This is the contact that grips one blade of a plug-in electricity meter. It carries 200 A, 150 A of it continuously, and nobody will inspect it for decades. Sizes are in mm from the axis of its M6 bolt, on the face of the aluminium terminal that it sits on.

- Blade: 19 x 2.4, upright, centred on the bolt, pushed straight in. Each blade may need at most 245 N.
- Terminal: holes 3.1 across and 2 deep, 7 above and below the bolt, to keep the contact upright.
- Nut: square, 13 across and 5 thick, inside the contact on a 1.2 steel spring foot. It must not turn. The bolt ends 9.8 from the terminal.
- The same spring has two wings 17.1 apart, which press inward with about 85 N each, and an upright blade guide 10.5 above or below the bolt.

The box is outdoors and damp. Plan for 400,000 a year.

Copper has to carry the current and also keep some spring, so I choose CuCr1Zr strip, 1.9 thick, stamped, folded and tinned.

The section is a U whose legs fold back inward as two leaves. They rest 1.9 apart, and a 2.4 blade opens them by 0.5. The folds are round, 3.8 in outside radius, and lead the blade in. A slit 1.6 wide and 15 deep divides the leaves into four fingers, so a slightly twisted blade still touches on both halves.

The contact is 20 wide, to cover the 19 blade. Its copper section is 2 x 1.9 x (20 - 1.6) = 70 mm², or 2.9 A/mm² at 200 A.

With the steel wings pressing the legs I estimate 195 N on each leaf. At a friction of 0.3 the blade goes in at 2 x 195 x 0.3 = 117 N, under the 245 allowed; this is to be tested.

The legs are 13.3 apart inside, so the 13 nut can't turn. Two 3 mm pips under the floor enter the terminal's holes and hold the slot upright.

The part in build123d (millimetres):

```python
"""Jaw. A U whose legs fold back inward; the blade spreads the two returns.

Z = 0 is the terminal's face and Z points out of it, toward the blade; Y is upright, along the blade's width.
"""

from build123d import *

T, R = 1.52, 1.52  # defaults of strip(), not used here: the jaw gives its own thickness and bend radius
M6_CLEAR = 6.4
JAW_T, JAW_W, JAW_H, JAW_R = 1.9, 20, 25.5, 1.52
JAW_GAP, JAW_RETURN, NOSE_R = 1.9, 9.5, 1.9  # a blade spreads the gap by 0.5
SLIT_W, SLIT_DEPTH = 1.6, 15
JAW_HALF = JAW_GAP / 2 + 2 * (NOSE_R + JAW_T)
PIP_D = 3
PIP_H = 0.9
PIP_AT = 7
BASE = (Align.CENTER, Align.CENTER, Align.MIN)


def both_sides(half):
    """A line that starts on the middle, with its mirror image."""
    return [(-x, y) for x, y in half[:0:-1]] + half[1:]


def strip(points, t=T, r=R):
    """Section of bent sheet about the corners of its middle line."""
    with BuildSketch() as section:
        for side in (Side.LEFT, Side.RIGHT):
            with BuildLine():
                FilletPolyline(points, radius=r + t / 2)
                offset(amount=t / 2, side=side)
            make_face()
    return section.sketch


JAW_LINE = [(0, JAW_T / 2), (JAW_HALF - JAW_T / 2, JAW_T / 2), (JAW_HALF - JAW_T / 2, JAW_H - NOSE_R - JAW_T)]

nose = (JAW_HALF - JAW_T - NOSE_R, JAW_LINE[-1][1])
with BuildPart() as jaw:
    with BuildSketch(Plane.XZ):
        with Locations(nose):
            Circle(NOSE_R + JAW_T)
            Circle(NOSE_R, mode=Mode.SUBTRACT)
            Rectangle(JAW_H, JAW_H, align=(Align.CENTER, Align.MAX), mode=Mode.SUBTRACT)
        with Locations((JAW_GAP / 2, nose[1])):
            Rectangle(JAW_T, JAW_RETURN, align=(Align.MIN, Align.MAX))
        mirror(about=Plane.YZ)
        add(strip(both_sides(JAW_LINE), JAW_T, JAW_R))
    extrude(amount=JAW_W / 2, both=True)
    with Locations((0, 0, JAW_H - SLIT_DEPTH)):
        Box(2 * JAW_HALF, SLIT_W, SLIT_DEPTH + 1, align=BASE, mode=Mode.SUBTRACT)
    Hole(M6_CLEAR / 2, JAW_T)
    for z, mode in ((-PIP_H, Mode.ADD), (JAW_T - PIP_H, Mode.SUBTRACT)):
        with Locations((0, PIP_AT, z), (0, -PIP_AT, z)):
            Cylinder(PIP_D / 2, PIP_H, align=BASE, mode=mode)

result = jaw.part
```
